- Holds a plug in its cage by a post and lets go when a slider is pulled. Datum: x from the plug's stop, z from its back (belly z = 8.55), y from the centreline.
- Post: rear face x = 2.55, 2.65 wide, 2.6 long, top z = 9.15. Released, it lies wholly below the belly. Its front must lift the cage's spring tongue.
- Pivot: a 1.5 pin at x = -6.75, z = 8.8, between ears 10.3 apart.
- Two springs, 2.0 in diameter, push up at x = -1.7, y = ±3.5 with 3.4 N each; upper seat z = 8.4.
- The slider pushes rearward 1.5 at z = -1, through holes 1.7 wide at y = ±3.5, x = -6.4 to -5. Housing slots there are 1.4 wide; between z = -0.85 and 0 their ends at x = -5 and x = -7.8 stop the legs at rest and at full stroke.
- Keep clear of a hump 5.4 wide, up to z = 7.95, behind x = -2.6, and of a pocket floor at z = 5.8, 5.4 wide, ending at x = 5.7.
- Load: 90 N forward on the post's rear face.
- 400,000 a year.

Slider and post move at right angles, so the latch is a bell crank: two legs down to the slider, a frame round the hump, and a tongue forward to the post. I cast it in zinc in one piece, drill both pin holes in line at 1.6, and plate it with nickel.

With the pin almost level with the middle of the post's face, 90 N hardly turns the latch. At the post's top the lever is 0.35, so 31.5 N mm stand against 34.6 from the springs. The tongue, 4.7 x 1.1, then bears about 130 MPa.

A 1.5 pull, 9.8 below the pin, sinks the post by 1.4, and its top ends 0.8 under the belly. The post narrows and slopes forward into a ramp. The toes are rounded to 0.6, and small pips centre the springs.

The part in OpenSCAD (millimetres):

```openscad
// Latch. A bell crank: the slider draws its legs back, and the tongue with the post sinks.

$fn = 96;
eps = 0.01;

body_h = 8.55;
body_w = 13.65;  // the plug's width; here it only sets how far the legs' outline and the pin bore are extruded
// retention post, in the middle of its 2.45 to 2.65; the pin's play lifts it to 0.65
post_x = 2.55;
post_l = 2.6;
post_w = 2.65;
post_h = 0.6;
belly_step = 1.65;
corner_r = 0.5;
root_r = 0.3;
fit = 0.05;
outer_draft = 1;
// level with the middle of the post's face, so that a pull on the cord doesn't turn the latch
pivot_x = -6.75;
pivot_z = 8.8;
frame_x = -8.3;
frame_y = 3.5;
frame_t = 1.4;
frame_z = 8.4;
bar_x = [-1.9, -0.4];
tongue_l = 5.3;
tongue_w = 4.7;
post_flat = 0.9;
post_tip = 0.4;
tongue_t = [1.1, 0.6];  // up to the post, and at the tip
leg_root = -4.85;
toe_x = -5.6;
toe_z = -1.2;
toe_r = 0.6;
latch_hole = 1.6;
spring_x = -1.7;
pip_d = 1.1;
pip_h = 0.7;
sides = [1, -1];
head_top = body_h + belly_step;
tongue_top = body_h - fit;
springs = [for (s = sides) [spring_x, s * frame_y]];
toe_front = toe_x + toe_r;

leg_l = frame_z - toe_z + toe_r;
post_end = post_x + post_l;
post_top = body_h + post_h;

function arc(c, r, from, to) =
    let (n = ceil($fn * abs(to - from) / 360))
    [for (i = [0:n]) let (a = from + (to - from) * i / n) c + r * [cos(a), sin(a)]];

// extrudes an x-z profile along y, to both sides of the middle
module across(w) {
    rotate([90, 0, 0])
        linear_extrude(w, center = true)
            children();
}

// legs and arms, seen from the side
module side_outline() {
    polygon(concat(
        arc([frame_x + corner_r, head_top - corner_r], corner_r, 90, 180),
        [[frame_x, frame_z]],
        arc([toe_x, toe_z], toe_r, 180, 360),
        [
            [toe_front, 0],
            [leg_root, frame_z],
            [bar_x[1], frame_z],
            [bar_x[1], head_top],
        ]
    ));
}

// an arm and its drafted leg, seen from the end
module slab_section() {
    slab_l = leg_l + fit;
    top = frame_t / 2;
    bottom = top - slab_l * tan(outer_draft);
    polygon([
        [-bottom, frame_z - slab_l],
        [bottom, frame_z - slab_l],
        [top, frame_z],
        [top, head_top + eps],
        [-top, head_top + eps],
        [-top, frame_z],
    ]);
}

module legs_and_arms() {
    intersection() {
        across(body_w) side_outline();
        for (s = sides)
            translate([frame_x - eps, s * frame_y, 0])
                rotate([90, 0, 90])
                    linear_extrude(bar_x[1] - frame_x + 2 * eps)
                        slab_section();
    }
}

module bar() {
    translate([bar_x[0], -frame_y, frame_z])
        cube([bar_x[1] - bar_x[0], 2 * frame_y, head_top - frame_z]);
}

// tongue, its gusset, and the post (SFF-8432 retention post)
module tongue() {
    across(tongue_w)
        polygon([
            [bar_x[0], tongue_top - tongue_t[0]],
            [post_x, tongue_top - tongue_t[0]],
            [tongue_l, tongue_top - tongue_t[1]],
            [tongue_l, tongue_top],
            [bar_x[1] + root_r, tongue_top],
            [bar_x[1], tongue_top + corner_r],
            [bar_x[0], tongue_top + corner_r],
        ]);
}

module post() {
    intersection() {
        translate([0, 0, tongue_top - 2 * eps])
            linear_extrude(post_top - tongue_top + 3 * eps)
                polygon([
                    [post_x, -post_w / 2],
                    [post_end, -post_tip / 2],
                    [post_end, post_tip / 2],
                    [post_x, post_w / 2],
                ]);
        across(2 * post_w)
            polygon([
                [post_x, tongue_top - eps],
                [post_end, tongue_top - eps],
                [post_end, tongue_top],
                [post_x + post_flat, post_top],
                [post_x, post_top],
            ]);
    }
}

// pips that centre the springs
module pips() {
    for (p = springs)
        translate([p[0], p[1], frame_z - pip_h])
            cylinder(d = pip_d, h = pip_h + eps);
}

module pin_bore() {
    across(body_w)
        translate([pivot_x, pivot_z])
            circle(d = latch_hole);
}

difference() {
    union() {
        legs_and_arms();
        bar();
        tongue();
        post();
        pips();
    }
    pin_bore();
}
```
